An upright shaft carries a wafer chuck, slides 10 mm up and down and turns 7.5° each way, all without play. Heights are from the lower face of its crossed roller bearing, which has a 20 mm bore and is 8 mm wide. A worm wheel's hub with the same bore fills 8 to 26 mm; a preloaded ball bush of 25 mm bore, whose balls run directly on the shaft, stands at 45 to 85 mm while the shaft moves from 2 mm below to 8 mm above this position; and a ceramic disc 90 mm across rests on top at 93 mm. The lifting force, 240 N at its peak, acts on the bearing's housing 46 mm beside the axis. Build rate: 150 a year.

The balls run on the shaft itself, so it must be hard and round. I turn it from C45, harden it by induction and grind it.

The 25 mm way runs from 26 mm up to the flange at 88 mm. With the shaft fully down, the flange still clears the bush by 1 mm. The flange is 44 mm across and 5 mm thick. Its top is ground square to the way, because any error there tilts the wafer. Three M3 threads and two dowel holes hold the disc.

Below, a 20 mm seat takes bearing and wheel against the shoulder. It ends 0.3 mm short of the bearing's lower face, so a cap on an M5 screw clamps both and leaves no play.

Grooves beside shoulder and flange let the grinding wheel run out. The lower one, 19.4 mm across, is the weakest section: 240 N x 46 mm = 11 Nm gives about 15 MPa.

The part in OpenSCAD (millimetres):

```openscad
// Spindle. It ends short of the bearing's lower face, so that the cap clamps bearing and worm wheel against its shoulder. The stock is ground off its flange. The bearing's lower face, from which the heights count, lies at z = 103.

$fn = 96;
eps = 0.01;

function polar(radius, angles) = [for (a = angles) radius * [cos(a), sin(a)]];

SNUG = 0.02;
JOURNAL = 0.008;
THETA_BEARING = [20, 26, 36, 8];
INSULATOR_Z = 196;
INSULATOR_SCREWS = polar(17, [20, 140, 260]);
INSULATOR_DOWELS = polar(17, [80, 320]);
SPINDLE_D = 25;
SPINDLE_SHOULDER = 129;
SPINDLE_FLANGE = [44, 191];
BALL_PRELOAD = 0.004;
LIFT_Z = [101, 111];

ORIGIN = [[0, 0]];
stock = 0;

bottom = LIFT_Z[1] - THETA_BEARING[3] + 0.3;
seat = THETA_BEARING[0] + JOURNAL;
way = SPINDLE_D + BALL_PRELOAD;
flange = SPINDLE_FLANGE[0];
under = SPINDLE_FLANGE[1];
top = INSULATOR_Z + stock;

// Revolves a profile of [diameter, z] about the upright axis.
module turned(profile) {
    rotate_extrude()
        polygon([for (p = profile) [p[0] / 2, p[1]]]);
}

module rods(points, d, start, end) {
    for (p = points)
        translate([p[0], p[1], start])
            cylinder(d = d, h = end - start);
}

// relief for the grinding wheel, below a shoulder
function relief(d, ground, shoulder) = [
    [ground, shoulder - 2],
    [d - 0.6, shoulder - 2],
    [d - 0.6, shoulder]
];

module spindle() {
    difference() {
        turned(concat(
            [[0, bottom], [seat - 1, bottom], [seat, bottom + 0.5]],
            relief(THETA_BEARING[0], seat, SPINDLE_SHOULDER),
            [[way - 1, SPINDLE_SHOULDER], [way, SPINDLE_SHOULDER + 1]],
            relief(SPINDLE_D, way, under),
            [[flange, under], [flange, top], [0, top]]
        ));
        rods(ORIGIN, 5, bottom - eps, bottom + 12);
        rods(INSULATOR_SCREWS, 3, under - eps, top + eps);
        rods(INSULATOR_DOWELS, 3 - SNUG, under - eps, top + eps);
    }
}

spindle();
```
